Background: coil springs load the wheels and relieve the cleaning head of a small robot. Their ends need a seat that centres them on flat metal. One seat must serve both springs.

- Both springs: 15 mm inside diameter; outside 19.4 mm (wheel) and 17.2 mm (head).
- Greatest force: wheel spring, 4.3 N/mm compressed by 28.5 mm.
- Mounting: an 8 mm reamed hole, either 4 mm deep in aluminium or right through 2.66 mm steel sheet, beyond which nothing may project.
- Each seat may take up 2 mm of the spring's length.
- The seat must stay in its hole while the spring is off, whichever way up, and may not squeak as the spring tilts by a few degrees.
- 600 a year.

What must be settled is how the seat stays put and how it centres the spring. A peg of 8.09 mm presses into the 8 mm hole and holds it without glue or screw, even upside down. The peg is 2.5 mm long, so it ends inside the 2.66 mm sheet and clears the bottom of the blind hole.

A 20 mm flange, 2 mm thick, carries the larger spring over its full width. Its load is 4.3 x 28.5 = 123 N on about 119 mm2, or 1 MPa, which acetal bears easily. Acetal also slides quietly on the steel wire and gives enough for the press fit.

Above the flange a 14.6 mm spigot rises 6 mm into the coil, with 0.2 mm of play all round. Its top millimetre tapers to 13.6 mm, so the spring finds its way on. A 4 mm hole runs through.

The piece is turned from rod, with the peg in a second set-up.

CAD program (build123d, mm):

```python
"""Spring seat."""

from build123d import *

SEAT_D, SEAT_T, SEAT_STUB, SEAT_BORE, SPRING_ID = 20, 2, 8, 4, 15


def outline(plane, corners):
    """A polygon on a plane; a third number on a corner rounds it."""
    with BuildSketch() as sketch:
        with BuildLine():
            Polyline(*[c[:2] for c in corners], close=True)
        make_face()
        for x, y, r in (c for c in corners if len(c) == 3):
            fillet(sketch.vertices().sort_by_distance((x, y, 0))[0], r)
    return plane * sketch.sketch


def turned(profile):
    """The half section of a turned piece, from (diameter, z) corners."""
    return outline(Plane.XZ, [(d / 2, z) for d, z in profile])


SEAT_PROFILE = [(SPRING_ID - 1.4, SEAT_T + 6), (SPRING_ID - 0.4, SEAT_T + 5), (SPRING_ID - 0.4, SEAT_T), (SEAT_D, SEAT_T), (SEAT_D, 0), (SEAT_STUB + 0.09, 0), (SEAT_STUB + 0.09, -2.5)]
profile = SEAT_PROFILE
hole = SEAT_BORE

with BuildPart() as piece:
    revolve(turned([(hole, profile[0][1]), *profile, (hole, profile[-1][1])]), Axis.Z)

result = piece.part
```
